We need 2,000,000 a year of the upstream half of a single-use syringe filter, which takes a locking syringe to ISO 80369-7 (female mouth 4.270 to 4.315 mm, 6% taper at least 7.5 mm deep, hub at most 6.73 mm, two right-hand starts, 5 mm lead, 7.8 mm over the crests, 35 N pull) and spreads liquid over a 24 mm field, where air must stay visible. Heights run from the plane under the membrane: it presses that 27.0 mm disc's edge from 0.15 to 0.10 mm, holds a 25.0 mm prefilter, 0.40 mm thick, on top with its edge pinched to 0.25 mm, and closes a polypropylene lower half with a 27.4 mm bore and a 32 mm rim ending at 2.6 mm. A ring moulded on later grips its edge and its face, at 3.8 mm, outside 25.9 mm; pressure is 6 bar, once 18 bar, at 50 °C, in water or ethanol.

The lower half is polypropylene, so this one is too, for a sound weld; left unpigmented, it lets air show. It is injection moulded. A pin forms the female cone without a parting line, and two slides form the thread, whose flights are cut flat where the slides meet.

Ten grooves and eight 0.9 mm channels spread the liquid. At its edge the plate is 2.7 mm thick and, held there, collapses near 12.5 × (19 × 2.7²/4) / 13.7² = 2.3 MPa, about 28% above 18 bar.

A 25.2 mm pocket takes the prefilter. Outside it a rounded nose reaches down to 0.10 mm and clamps the membrane alone. The spigot is 0.3 mm a side larger than the bore and melts in over 1.2 mm, until the flange lands on the rim and fixes the clamp. Eight ribs with 0.05 mm of play centre it first, and the gap between nose and bore catches the melt.

The part in CadQuery (millimetres):

```python
"""Inlet half."""

from math import radians, tan
import cadquery as cq

DRAFT_ANGLE = 1
DRAFT = tan(radians(DRAFT_ANGLE))
BLEND = 0.3
TAPER = 0.06  # Luer, on the diameter
MOUTH_D, MOUTH_LEAD = 4.29, 0.5  # the lead-in is a radius
HUB_D, HUB_ROOT_D, HUB_H, HUB_EDGE = 6.4, 6.6, 7.0, 0.2
THREAD_D, THREAD_LEAD, STARTS = 7.8, 5.0, 2
CREST_W, FLANK_ANGLE = 0.4, 25
SEAT_D = 27.4
POCKET_D = 25.2
MEMBRANE_T, MEMBRANE_EDGE_T = 0.15, 0.1
PREFILTER_T, PREFILTER_EDGE_T = 0.4, 0.25
NOSE_D = 26.3
NOSE_EDGE = 0.1
RAMP = 0.1
SHEAR, WELD_DEPTH = 0.3, 1.2  # the spigot is so much a side over the seat
SHOULDER_Z, RIM_LEAD = 1.1, 0.3
PILOTS, PILOT_W, PILOT_H, PILOT_PLAY = 8, 0.6, 0.8, 0.05  # ribs across the trap centre the spigot before it melts
RIM_H = SHOULDER_Z + WELD_DEPTH + RIM_LEAD
HOUSING_D = 32.0
TOP = 3.8
GROOVES, GROOVE_PITCH, GROOVE_OUTER_R, GROOVE_W = 10, 1.0, 11.7, 0.6
GROOVE_DEPTH, GROOVE_DRAFT = 0.3, 15
CHANNELS, INLET_CHANNEL_W = 8, 0.9
INLET_SUMP_D = 3.8
HEADROOM = 0.1  # between prefilter and inlet ribs
RIBS_Z = MEMBRANE_T + PREFILTER_T + HEADROOM
FIELD_R = GROOVE_OUTER_R + GROOVE_W / 2 + RAMP
MOUTH_Z = TOP + HUB_H


def edge(z):
    """(r, z) on the housing's drafted edge, which runs over both halves."""
    return HOUSING_D / 2 - (TOP - z) * DRAFT, z


def seat(z, over=0):
    """(r, z) on the drafted wall that centres the membrane and the inlet half."""
    return SEAT_D / 2 + over + z * DRAFT, z


def groove_section(width, *radii):
    places = [(r, GROOVE_DEPTH / 2) for r in radii]
    return cq.Sketch().push(places).trapezoid(width, GROOVE_DEPTH, 90 - GROOVE_DRAFT).reset()


def flow_field(channel_w, sump_d):
    """Circular grooves, radial channels and the sump where they meet, from z = 0 up."""
    grooves = groove_section(GROOVE_W, *[GROOVE_OUTER_R - i * GROOVE_PITCH for i in range(GROOVES)])
    field = cq.Workplane("XZ").placeSketch(grooves).revolve(360, (0, 0, 0), (0, 1, 0))
    sump = (
        cq.Workplane("XZ")
        .polyline([(0, 0), (sump_d / 2, 0),
                   (sump_d / 2 - GROOVE_DEPTH * tan(radians(GROOVE_DRAFT)), GROOVE_DEPTH), (0, GROOVE_DEPTH)])
        .close()
        .revolve(360, (0, 0, 0), (0, 1, 0))
    )
    field = field.union(sump)
    channel = (
        cq.Workplane("YZ", origin=(-GROOVE_OUTER_R, 0, 0))
        .placeSketch(groove_section(channel_w, 0))
        .extrude(2 * GROOVE_OUTER_R)
    )
    for i in range(CHANNELS // 2):
        field = field.union(channel.rotate((0, 0, 0), (0, 0, 1), i * 360 / CHANNELS))
    return field


def flight():
    """Half a turn of the right-hand lock thread, run out into the hub at both ends."""
    start = MOUTH_Z - THREAD_LEAD / 2
    root_r = HUB_D / 2 - BLEND  # within the hub's wall
    root_w = CREST_W + (THREAD_D - 2 * root_r) * tan(radians(FLANK_ANGLE))
    path = cq.Wire.makeHelix(THREAD_LEAD, THREAD_LEAD / 2, root_r, center=cq.Vector(0, 0, start))
    thread = (
        cq.Workplane("XZ")
        .polyline([(root_r, start - root_w / 2), (THREAD_D / 2, start - CREST_W / 2),
                   (THREAD_D / 2, start + CREST_W / 2), (root_r, start + root_w / 2)])
        .close()
        .sweep(path, isFrenet=True, transition="transformed")
    )
    # flats where the mould's slides meet
    lean = THREAD_D * tan(radians(2 * DRAFT_ANGLE))
    near_x, far_x = HUB_D / 2 + lean, HUB_D / 2 - lean
    flats = (
        cq.Workplane("XY")
        .polyline([(-near_x, -THREAD_D), (near_x, -THREAD_D), (far_x, THREAD_D), (-far_x, THREAD_D)])
        .close()
        .extrude(MOUTH_Z)
    )
    return thread.intersect(flats)


pocket_z = MEMBRANE_T + PREFILTER_EDGE_T
nose = [(POCKET_D / 2 + RAMP, MEMBRANE_EDGE_T), (NOSE_D / 2, MEMBRANE_EDGE_T)]
trap = (NOSE_D / 2 + SHOULDER_Z * DRAFT, SHOULDER_Z)
mouth = (MOUTH_D / 2, MOUTH_Z)
points = [
    ((MOUTH_D - (MOUTH_Z - RIBS_Z) * TAPER) / 2, RIBS_Z), (FIELD_R, RIBS_Z),
    (FIELD_R + RAMP, pocket_z), (POCKET_D / 2, pocket_z), *nose, trap,  # prefilter's pocket, nose and flash trap
    seat(SHOULDER_Z, SHEAR), seat(RIM_H, SHEAR), edge(RIM_H), edge(TOP),  # spigot as moulded, and flange
    (HUB_ROOT_D / 2, TOP), (HUB_D / 2, MOUTH_Z), mouth,  # hub and female Luer cone
]
profile = cq.Sketch().polygon([*points, points[0]])
for (r, z), radius in [
    ((HUB_ROOT_D / 2, TOP), BLEND),
    (edge(TOP), BLEND),
    (trap, BLEND),
    (nose[0], NOSE_EDGE),
    (nose[1], NOSE_EDGE),
    ((HUB_D / 2, MOUTH_Z), HUB_EDGE),
    (mouth, MOUTH_LEAD),
]:
    profile = profile.reset().vertices(cq.selectors.NearestToPointSelector((r, z, 0))).fillet(radius)
profile = profile.reset()

half = cq.Workplane("XZ").placeSketch(profile).revolve(360, (0, 0, 0), (0, 1, 0))

thread = flight()
for i in range(STARTS):
    half = half.union(thread.rotate((0, 0, 0), (0, 0, 1), i * 360 / STARTS))

# pilot ribs
pilot_l = (SEAT_D - NOSE_D) / 2
pilots = (
    cq.Workplane("YX", origin=(0, 0, SHOULDER_Z))
    .polarArray(seat(SHOULDER_Z, -PILOT_PLAY)[0] - pilot_l / 2, 0, 360, PILOTS)
    .rect(pilot_l, PILOT_W)
    .extrude(PILOT_H, taper=DRAFT_ANGLE)
)
half = half.union(pilots)

half = half.cut(flow_field(INLET_CHANNEL_W, INLET_SUMP_D).translate((0, 0, RIBS_Z)))

result = half
```
